- A visible bezel in a robot's waist, with an optical range sensor behind it.
- Datum: on the robot's upright axis, at the height of the bezel's middle. x points outward, y across, z up.
- Waist: a cone of 250.7 mm outer radius at z = 0, narrowing 0.05 mm per mm upward, wall 3 mm. A seam between two shells crosses the opening at mid-height.
- Opening: an oval of 112.4 x 34.4 mm in the lower shell, and 112.8 x 34.8 mm in the upper. The bezel is put in from inside and bonded to the lower shell.
- Sensor: lug faces at x = 236, 2.2 mm tapping screws at y = ±18. Its front is at x = 243, with 9 mm lenses at y = ±6.5, one sending and one receiving.
- Sent light mustn't reach the receiver inside the bezel.
- Touched and knocked by passers-by; dry rooms. 600 a year.

Conical faces, a flange behind and fine screw holes meet here in a piece that people see up close. Resin printing gives all of it without a tool, and polishing gives the finish.

The oval is 112 x 34 mm, so it fills its opening with 0.2 mm to spare in the lower shell and 0.4 mm in the upper. Its rim stands 1.5 mm proud of the waist. A flange 5 mm wider all round and 1.8 mm thick lies behind the shell; it takes the glue, which also has to bear knocks from outside.

Inside the rim the face is dished to 2.5 mm below the skin and is 2.5 mm thick. Two 6 mm pillars reach back to the sensor's lugs, with 1.8 mm holes for the screws. A collar ends 0.5 mm before the sensor, at x = 243.5. Each lens looks through its own 9 mm bore, with 4 mm of material between the bores. That material alone doesn't part them: with a bare joint, even a gap of 0.1 mm at the sensor would let stray light cross to the receiver. So a gasket of soft black foam, 1 mm thick and with the same two bores, is stuck to the collar's end, and the sensor's screws squeeze it to 0.5 mm.

The part in FreeCAD (millimetres):

```python
"""Side oval. A dished sensor bezel across the waist's seam, with a flange behind the shells; a collar, with a foam gasket at the sensor, parts the emitter from the receiver.

Here z = 0 is the floor under the robot; the brief's datum lies at z = 396.
"""

import FreeCAD as App
import Part
from FreeCAD import Vector

WALL = 3
GLUE = 0.2
SKIN = [
    (350, 253),
    (470, 247),
]
TOWER_Z = 442
HATCH_TOP = 350
OVAL_Z = 396
OVAL = (112, 34)
RANGE_LENS, RANGE_LENS_X, RANGE_FACE = 9, 6.5, 7  # the range sensor's emitter and receiver, each behind its own opening
RANGE_R, RANGE_PITCH = 236, 36
GASKET = 0.5  # black foam between collar and sensor, 1 thick before it is squeezed


def waist_radius(z, depth=0):
    """From z = 350 to 470 the skin is a plain cone."""
    (z0, r0), (z1, r1) = SKIN
    return r0 + (z - z0) * (r1 - r0) / (z1 - z0) - depth


def waist(depth=0, z0=HATCH_TOP - 30, z1=TOWER_Z + 40):
    cone = Part.makeCone(waist_radius(z0, depth), waist_radius(z1, depth), z1 - z0, Vector(0, 0, z0))
    return cone.rotated(Vector(0, 0, 0), Vector(0, 0, 1), 60)


def slot(size, x, grow=0):
    """The outline of an upright slot at that x, centred on y = 0 and the oval's height."""
    r = size[1] / 2 + grow
    c = (size[0] - size[1]) / 2
    a, b = Vector(x, c, OVAL_Z + r), Vector(x, -c, OVAL_Z + r)
    d, e = Vector(x, -c, OVAL_Z - r), Vector(x, c, OVAL_Z - r)
    return Part.Wire([
        Part.LineSegment(a, b).toShape(),
        Part.Arc(b, Vector(x, -c - r, OVAL_Z), d).toShape(),
        Part.LineSegment(d, e).toShape(),
        Part.Arc(e, Vector(x, c + r, OVAL_Z), a).toShape(),
    ])


def slot_prism(size, start, end=400, grow=0):
    return Part.Face(slot(size, start, grow)).extrude(Vector(end - start, 0, 0))


def rod(d, y, start=0, end=400):
    return Part.makeCylinder(d / 2, end - start, Vector(start, y, OVAL_Z), Vector(1, 0, 0))


flange = slot_prism(OVAL, 150, grow=5).common(waist(WALL + GLUE))

dish = Part.makeLoft([
    slot(OVAL, waist_radius(OVAL_Z) - 12, -10),
    slot(OVAL, waist_radius(OVAL_Z) + 3, -4),
], True, True)
dish = dish.cut(waist(2.5))

oval = slot_prism(OVAL, 150).common(waist(-1.5))
oval = oval.fuse(flange).removeSplitter()
oval = oval.cut(waist(WALL + 2)).cut(dish)

inside = waist_radius(OVAL_Z, WALL + 1.5)
added, holes = [], []
for y in (-RANGE_PITCH / 2, RANGE_PITCH / 2):
    added.append(rod(6, y, RANGE_R, inside))
    holes.append(rod(1.8, y, RANGE_R, RANGE_R + 9.5))
added.append(slot_prism((2 * RANGE_LENS_X + RANGE_LENS + 4, RANGE_LENS + 4), RANGE_R + RANGE_FACE + GASKET, inside))
for y in (RANGE_LENS_X, -RANGE_LENS_X):
    holes.append(rod(RANGE_LENS, y))

oval = oval.multiFuse(added).removeSplitter()
for hole in holes:
    oval = oval.cut(hole)

result = oval.removeSplitter()
Part.show(result)
```
